Before each tool change a milling spindle must stop at one angle, and this part gives an inductive sensor one mark per turn; it also stops the drive belt from climbing off the top of its pulley. It sits on the 60 mm shaft between the pulley's top face and a shaft nut of 80 mm diameter. The pulley is 100.5 mm across, the belt's back runs at 105.5 mm with its edge 5 mm below the top face, and the sensor, 12 mm across with a range of 2 mm, points at the shaft 3 mm above that face with its tip 60 mm from the axis; the spindle reaches 8000 rpm, and 120 parts are needed a year.

One steel disc can be both the sensor's target and the belt's flange. It is turned from hollow C45 bar, which an inductive sensor detects, and blackened.

At 118 mm diameter the rim runs 1 mm from the sensor, half its range, and stands more than 6 mm above the belt's back. The disc is 6 mm thick, which puts the sensor's axis at mid-height.

The mark is a notch 16 mm wide and 8 mm deep. It is wider than the sensor, and at its floor the distance grows to 9 mm, so the signal drops out clearly.

The notch takes away 5.5 g at a radius of 55 mm. At 8000 rpm that would pull with 0.0055 × 0.055 × 838² = 212 N once a turn. Two 10 mm holes on the opposite side, 49 mm from the axis, cancel most of it. They lie outside the nut and leave 5 mm of rim.

The part in CadQuery (millimetres):

```python
"""Orientation ring."""

import cadquery as cq

B7012_BORE = 60
RING_D = 118
RING_HEIGHT = 6

disc = (
    cq.Workplane("XY")
    .circle(RING_D / 2)
    .circle((B7012_BORE + 0.1) / 2)
    .extrude(RING_HEIGHT)
    .faces("<Z or >Z")
    .edges()
    .chamfer(0.5)
)

ring_notch = (
    cq.Workplane("XY")
    .center(RING_D / 2 + 2, 0)
    .rect(20, 16)
    .extrude(RING_HEIGHT)
    .edges("|Z")
    .fillet(4)
)
disc = disc.cut(ring_notch)

# these balance the notch
balance_holes = (
    cq.Workplane("XY")
    .polarArray(49, 155, 50, 2)
    .circle(10 / 2)
    .extrude(RING_HEIGHT)
)
disc = disc.cut(balance_holes)

result = disc
```
